We need the middle section of a small servo's body: 29 x 13, corners R1, 13.6 high. Datum: middle of the lower face, y toward the lead.

It holds a motor, 11.95 across and 13 long, axis at y = -5.2, face 0.5 below our top, and must spread its 0.8 W. A 3 mm boss dips 0.5 into our top at y = 0.4. A potentiometer, 8.6 across, hangs 3 deep at y = 7.3, with R1.5 ears at (±3.6, 2.7).

The board, 10.3 wide, lies at z = 2.5 to 3.3. Tongues carry it at y = 6.3, 4 long, outer faces at x = ±5.2; stop it lifting there. M1.4 screws enter 3.9 deep at most from above at (±5, ±12.8), and 3.2 from below at (±4.7, ±12.7). At the lead end a rubber grommet, its neck 2.5 long and 5.6 wide, is squeezed up against our wall. 20,000 a year.

The part must spread heat and take small threads at both ends, and nearly all its features run straight through. That suits an extrusion in 6063-T6, sawn, machined from both ends and anodised.

The motor's bore is extruded at 10.6 and bored to 12, which leaves 0.025 a side for adhesive. At the sides the wall is then only 0.5, because the body is 13 wide. Along the bay the side walls are 1.2. The lead-end wall is 2.4 thick, so that the grommet's 2.5 neck has a full jaw to press on.

Two shoulders reach in to x = ±4.6 at y = 6.3. They are cut back to z = 3.5, which leaves 0.2 over the board and stops it lifting. The web beside the motor is notched 3.6 wide and 0.6 deep for the boss.

The threads are 4.5 deep in 5.5 drillings, deeper than any screw reaches. Shallow flutes, 0.15 deep, run down the outside.

The part in build123d (millimetres):

```python
"""Middle case."""

import math
from collections import namedtuple
from build123d import *

LENGTH, WIDTH, CORNER = 29, 13, 1
CASE_Z = 3.4
DECK_Z = 17
LEAD_IN = 0.15
SCREW_X, SCREW_Y = 5, 12.8
SCREW_D = 1.4
TAP_DRILL = 1.1
BOTTOM_X = 4.7
BOTTOM_Y = 12.7
POST_R, THREAD_DEPTH, TAP_DRILL_DEPTH = 1.65, 4.5, 5.5  # corner posts
CORNERS, BOTTOM_CORNERS = ([(sx * x, sy * y) for sy in (-1, 1) for sx in (-1, 1)] for x, y in ((SCREW_X, SCREW_Y), (BOTTOM_X, BOTTOM_Y)))
SOCKET_BOSS = 3
Gear = namedtuple("Gear", "module teeth shift addendum thinned")
MOTOR_PINION, WHEEL_1 = Gear(0.2, 10, 0.4, 0.9, 0.01), Gear(0.2, 46, -0.4, 1, 0.03)
PINION_3, OUTPUT_WHEEL = Gear(0.3, 11, 0.4, 0.9, 0.015), Gear(0.3, 35, -0.4, 1, 0.01)


def centres(a, b):
    return a.module * (a.teeth + b.teeth) / 2


OUTPUT_Y = 7.3
MIDDLE_Y = OUTPUT_Y - centres(PINION_3, OUTPUT_WHEEL)
MOTOR_Y = MIDDLE_Y - centres(MOTOR_PINION, WHEEL_1)
MOTOR_Z = 16.5
WEB_NOTCH_W = 3.6
END_PLAY = 0.1
FLUTE_W, FLUTE_DEPTH, SIDE_FLUTES, END_FLUTE = 0.65, 0.15, (8.7, 10.7), 2.45
CASE_WALL, WEB_R, SEAT_RAW, SEAT_D, INNER_R, POST_CORNER = 1.2, 6.8, 10.6, 12, 0.4, 1.2
LEAD_WALL = 2.4  # the end wall is the upper jaw of the lead's clamp
SHOULDER_X = 4.6
SHOULDER_Y = 6.3
SHOULDER_L = 4
SHOULDER_Z = 6.9
HANGING = (Align.CENTER, Align.CENTER, Align.MAX)
UPWARD = Rotation(180, 0, 0)  # for holes that enter from below


def outline():
    with BuildSketch() as sketch:
        RectangleRounded(LENGTH, WIDTH, CORNER, rotation=90)
    return sketch.sketch


def corner_squares(reach, radius=None):
    """A square in each corner of the body that reaches so far inward of its screw."""
    with BuildSketch() as sketch:
        with Locations(*[(x + math.copysign(reach, x), y + math.copysign(reach, y)) for x, y in CORNERS]):
            RectangleRounded(4 * reach, 4 * reach, radius or reach)
    return sketch.sketch


def room(side_wall, end_wall, post_corner=POST_R, lead_wall=None):
    """The inside of a case part, between its walls and corner posts."""
    near, far = end_wall - LENGTH / 2, LENGTH / 2 - (lead_wall or end_wall)
    with BuildSketch() as sketch:
        with Locations((0, (near + far) / 2)):
            Rectangle(WIDTH - 2 * side_wall, far - near)
        add(corner_squares(POST_R, post_corner), mode=Mode.SUBTRACT)
        on_walls = [v for v in sketch.vertices() if abs(v.X) > WIDTH / 2 - side_wall - 0.01 or not near + 0.01 < v.Y < far - 0.01]
        fillet(on_walls, INNER_R)
    return sketch.sketch


def case_section():
    """The extrusion: motor seat, bay for board and potentiometer, shoulders and flutes."""
    with BuildSketch() as bay:
        add(room(CASE_WALL, CASE_WALL, POST_CORNER, LEAD_WALL))
        with Locations((0, MOTOR_Y)):
            Circle(WEB_R, mode=Mode.SUBTRACT)
            Rectangle(WIDTH, LENGTH, align=(Align.CENTER, Align.MAX), mode=Mode.SUBTRACT)
        with Locations((-WIDTH / 2, SHOULDER_Y), (WIDTH / 2, SHOULDER_Y)):
            RectangleRounded(WIDTH - 2 * SHOULDER_X, SHOULDER_L, INNER_R, mode=Mode.SUBTRACT)
        fillet(bay.vertices().group_by(Axis.Y)[0], INNER_R)
    with BuildSketch() as section:
        add(outline())
        add(bay.sketch, mode=Mode.SUBTRACT)
        with Locations((0, MOTOR_Y)):
            Circle(SEAT_RAW / 2, mode=Mode.SUBTRACT)
        with Locations((0, CASE_WALL - LENGTH / 2)):
            RectangleRounded(2 * (SCREW_X - POST_R), LENGTH / 2 + MOTOR_Y, INNER_R, align=(Align.CENTER, Align.MIN), mode=Mode.SUBTRACT)
        for y in SIDE_FLUTES:
            with GridLocations(WIDTH, 2 * y, 2, 2):
                Rectangle(2 * FLUTE_DEPTH, FLUTE_W, mode=Mode.SUBTRACT)
        with GridLocations(2 * END_FLUTE, LENGTH, 2, 2):
            Rectangle(FLUTE_W, 2 * FLUTE_DEPTH, mode=Mode.SUBTRACT)
    return section.sketch


high = DECK_Z - CASE_Z
with BuildPart() as case:
    extrude(case_section(), amount=high)
    with Locations((0, MOTOR_Y, high)):  # motor's seat
        CounterSinkHole(SEAT_D / 2, SEAT_D / 2 + LEAD_IN, counter_sink_angle=90)
    with Locations((0, MIDDLE_Y, high)):  # the web is notched for the middle pin's boss
        Box(WEB_NOTCH_W, 2 * SOCKET_BOSS, DECK_Z - MOTOR_Z + END_PLAY, align=HANGING, mode=Mode.SUBTRACT)
    with BuildSketch():  # the shoulders are cut back for the board
        with Locations((0, SHOULDER_Y)):
            Rectangle(WIDTH - 2 * CASE_WALL, SHOULDER_L + 1)
    extrude(amount=SHOULDER_Z - CASE_Z, mode=Mode.SUBTRACT)
    for end, corners in ((Pos(0, 0, high), CORNERS), (UPWARD, BOTTOM_CORNERS)):
        with Locations(end):
            with Locations(*corners):
                CounterBoreHole(TAP_DRILL / 2, SCREW_D / 2, THREAD_DEPTH, TAP_DRILL_DEPTH)

result = case.part
```
